We want pocket tweezers made of two equal leaves, so 400,000 leaves a year. They are stored in a plastic cover and pulled out by fingernail.

The slot in the cover is 2.2 mm wide and 2.2 mm deep. Put the datum on its centreline, 1 mm outside its mouth, with x pointing outward. The slot runs from x = −1 to its closed end at −35.05. Round holes of 3.8 mm, centred on the slot, cross it at x = −9.5, −15, −20.5 and −26. They are wider than the slot, so you may use one to keep the tweezers in. The pull to free them should be 3 to 6 N.

The leaves lie back to back along the centreline at the mouth and must part toward the tips. They are squeezed by two fingers thousands of times, get wet, and must spring open each time.

Each leaf is 301 spring strip, 0.4 mm thick and 2.0 mm wide, stamped and formed. Hard strip springs back without heat treatment, and it resists water.

From x = −1 to −7 the leaf lies flat on the centreline, where the two leaves are spot-welded. From there the leaf runs outward to its tip near x = −35, where the free pair stands 3.6 mm apart.

In the slot, a kink peaks at x = −19.9. It reaches about 0.3 mm beyond the slot's side, into the hole centred at −20.5, and its sloping flanks let it ride out again when pulled. That saves a separate catch.

At the mouth the end turns out at 60° for 1.8 mm, which gives a fingernail something to pull. All bends have an inside radius of 1.6 mm, four thicknesses, because hard strip cracks in tight bends.

Each leaf is bent 3° further outward at x = −7 than it sits in the slot. Without these 3° the tips would open only 0.7 mm, and the pair would pull free at under 2 N, not 3 to 6 N. With them the free tips stand 0.7 + 2 × 28 × sin 3° = 3.6 mm apart, and the pull comes to about 5 N at a friction of 0.25 on the plastic. In the slot the tips then just meet.

The part in CadQuery (millimetres):

```python
"""Tweezer leaf, drawn free, as it is formed; the slot presses it inward."""

import math
import cadquery as cq


def polar(radius, angle, about):
    a = math.radians(angle)
    return about[0] + radius * math.cos(a), about[1] + radius * math.sin(a)


def turned(point, angle, about):
    x, y = point[0] - about[0], point[1] - about[1]
    return polar(math.hypot(x, y), math.degrees(math.atan2(y, x)) + angle, about)


LEAF_T, LEAF_W, LEAF_R = 0.4, 2.0, 1.6
LEAF_LIP, LIP_ANGLE, LEAF_JOINED, LEAF_L, LEAF_END = 1.8, 60, 7.0, 35.0, 0.55
NUB = [(-17.8, 0.4), (-19.9, 1.25), (-22.4, 0.75)]  # a kink in each leaf, which snaps into the cover's hole at x = -20.5
LEAF_IN = LEAF_T / 2
LEAF_FREE = 3  # degrees that the leaf is bent wider at x = -7 than it sits in the slot; NUB and LEAF_END are given without these degrees
JOINT = (-LEAF_JOINED, LEAF_IN)
ARM = [turned(point, -LEAF_FREE, JOINT) for point in (*NUB, (-LEAF_L, LEAF_END))]
LEAF = [polar(LEAF_LIP, LIP_ANGLE, (0, LEAF_IN)), (0, LEAF_IN), JOINT, *ARM]


def side(offset):
    """One side of the leaf: its start, the two ends of each bend's arc, and its end."""
    points = [cq.Vector(x, y, 0) for x, y in LEAF]
    along = [(b - a).normalized() for a, b in zip(points, points[1:])]
    out = [cq.Vector(0, 0, 1).cross(d) * offset for d in along]
    line = [points[0] + out[0]]
    for i, corner in enumerate(points[1:-1]):
        setback = (LEAF_R + LEAF_T / 2) * math.tan(along[i].getAngle(along[i + 1]) / 2)
        line.append(corner - along[i] * setback + out[i])
        line.append(corner + along[i + 1] * setback + out[i + 1])
    line.append(points[-1] + out[-1])
    return [(p.x, p.y) for p in line]


left, right = side(LEAF_T / 2), side(-LEAF_T / 2)

outline = cq.Workplane("XY").moveTo(*right[0])
for line in (left, right[::-1]):
    outline = outline.lineTo(*line[0])
    for arc_start, arc_end in zip(line[1::2], line[2::2]):
        outline = outline.lineTo(*arc_start).tangentArcPoint(arc_end, relative=False)
    outline = outline.lineTo(*line[-1])

leaf = outline.close().extrude(LEAF_W / 2, both=True)

result = leaf
```
